We need the right half of a screwdriving machine's deck, 300 a year. It carries a belt-driven table of 100 N. Datum: front edge, table centreline, top face.

- Sideways: the other half starts 168 left, a side profile 202 right. Depth is 670.
- Below: cross bars at 110, 330 and 545, with M5 threads 55 either side. The deck is earthed through them.
- Two rails, 12 wide and 515 long, 72 apart, from 50 back; M3 every 25, from 57.5. They must lie straight without a gauge.
- Motor below at 610: pilot 38.1, M4 on a 47.14 square.
- Idler carrier below at 40: 12 mm boss, M5 at 20 either side and 10 further forward. It slides 5 each way.
- Stop blocks 40 either side, at 37 and 583, each with two M4 screws 13 apart, taking 800 N.
- Cover feet: M3, 44 either side, at 4.5 and 657.5.
- Sensor: M3 at 176, lead at 198 in a bush for a 12.5 hole. Air coupler: M8, 148 left, at 590.

The rails decide this part. Each lies in a milled seat 1 mm deep and 14 wide, pushed against the wall 30 mm from the centreline. That wall sets direction and spacing. The seat is 5 mm longer than the rail at each end, so its 4.5 mm corner radii stay clear.

I take 7.94 mm 6061-T6 plate. Under the seats 6.9 mm remains, more than two diameters of thread for the M3 rail screws. Outline and large openings are laser-cut. Seats, threads and countersinks are then machined, and the plate is painted. The seats with their walls, the threads and the faces that lie on the cross bars are masked: paint there would set the rails askew, clog the threads and cut the deck off from earth.

The plate is 369.6 mm wide, which leaves 0.2 mm at the side profile and 0.4 mm at the seam between the halves. The cross-bar screws are countersunk, to leave the top flat. The motor pilot gets a 38.3 mm hole. The idler's boss and screws get slots with 5 mm of travel each way, so the belt is tightened at the front and the motor stays fixed.

CAD program (CadQuery, mm):

```python
"""Right deck plate."""

import cadquery as cq


def grid(across, along, u=0, v=0):
    """The corners of a rectangle about (u, v); two spots if one side is 0."""
    return sorted({(u + i * across / 2, v + j * along / 2) for i in (-1, 1) for j in (-1, 1)})


def about(size, middle=0):
    return (middle - size / 2, middle + size / 2)


CLEAR = {3: 3.4, 4: 4.5, 5: 5.5, 6: 6.6, 8: 9}  # ISO 273
SUNK_HEAD = 2.24  # ISO 10642, times the thread
DECK_T = 7.94
Y_TRAVEL = 400
TABLE_HOME = 65
BASE_W = 800
BASE_L = 670
SIDE_W = 30
INNER_X = BASE_W / 2 - SIDE_W
BAR_Y = (110, 330, 545)
SEAM = 0.4
AIR_PORT = (20, 590)
MGN12_RAIL_W, MGN12_PITCH = 12, 25
SHOULDER = 1  # the rail seats are milled this deep, and each rail is pushed against the wall that is left
MOTOR_HOLES = 47.14
PILOT_SLOT = 38.3
SLACK = 5
BUSH_HOLE = 12.5
BUFFER_H = 13
TABLE_X = 168
Y_IDLER, Y_MOTOR = 40, 610  # belt 1200-3M-15
Y_RAIL_FRONT, Y_RAIL_L, Y_GAUGE, DECK_SCREW_GAUGE = 50, 515, 72, 110
Y_MIDDLE = Y_RAIL_FRONT + Y_RAIL_L / 2
Y_SEAT = (MGN12_RAIL_W + 2, Y_RAIL_L + 10)
STOP_BLOCK = (22, 16, 24)
STOP_BLOCK_SCREWS = grid(13, 0)
Y_STOP_GAUGE = 80
Y_OVERRUN = 2
Y_SENSOR, Y_SENSOR_LEAD = 176, 198
TENSIONER_BOSS = 12
TENSIONER_SCREWS = grid(40, 0, 0, -10)
Y_COVER_SPAN = (14, 648)
END_FOOT_SCREWS = grid(88, 0, 0, -9.5)
SADDLE_L = 100
TABLE_AHEAD = 45
Y_STOPS = grid(Y_STOP_GAUGE, Y_TRAVEL + SADDLE_L + 2 * (Y_OVERRUN + BUFFER_H) + STOP_BLOCK[1], 0, TABLE_HOME + TABLE_AHEAD + Y_TRAVEL / 2)


def shifted(spots, u=0, v=0):
    return [(a + u, b + v) for a, b in spots]


def rail_holes(pitch, length):
    count = int((length - 12) // pitch)
    return [(k - count / 2) * pitch for k in range(count + 1)]


DECK_SCREWS = [spot for y in BAR_Y for spot in grid(DECK_SCREW_GAUGE, 0, 0, y)]
Y_RAIL_SCREWS = [(x, Y_MIDDLE + y) for x in about(Y_GAUGE) for y in rail_holes(MGN12_PITCH, Y_RAIL_L)]

seats = (
    cq.Workplane("XY")
    .pushPoints(grid(Y_GAUGE + Y_SEAT[0] - MGN12_RAIL_W, 0, 0, Y_MIDDLE))
    .rect(*Y_SEAT)
    .extrude(-SHOULDER)
    .edges("|Z")
    .fillet(4.5)
)
feet = [(x, end + s * y) for end, s in zip(Y_COVER_SPAN, (1, -1)) for x, y in END_FOOT_SCREWS]

result = (
    cq.Workplane("XY")
    .moveTo(SEAM / 2 - TABLE_X, 0)
    .rect(INNER_X - SEAM, BASE_L, centered=False)
    .extrude(-DECK_T)
    .pushPoints([(0, Y_IDLER)])
    .slot2D(2 * SLACK + TENSIONER_BOSS + 0.4, TENSIONER_BOSS + 0.4, 90)
    .cutBlind(-DECK_T)
    .pushPoints(shifted(TENSIONER_SCREWS, 0, Y_IDLER))
    .slot2D(2 * SLACK + CLEAR[5] + 0.1, CLEAR[5] + 0.1, 90)
    .cutBlind(-DECK_T)
    .cut(seats)
    .pushPoints([(0, Y_MOTOR)])
    .hole(PILOT_SLOT)
    .pushPoints(grid(MOTOR_HOLES, MOTOR_HOLES, 0, Y_MOTOR))
    .hole(CLEAR[4])
    .pushPoints(DECK_SCREWS)
    .cskHole(CLEAR[5], SUNK_HEAD * 5, 90)
    .pushPoints(Y_RAIL_SCREWS + feet + [(0, Y_SENSOR)])
    .hole(3)
    .pushPoints([spot for at in Y_STOPS for spot in shifted(STOP_BLOCK_SCREWS, *at)])
    .hole(4)
    .pushPoints([(0, Y_SENSOR_LEAD)])
    .hole(BUSH_HOLE)
    .pushPoints([(AIR_PORT[0] - TABLE_X, AIR_PORT[1])])
    .hole(8)
)
```
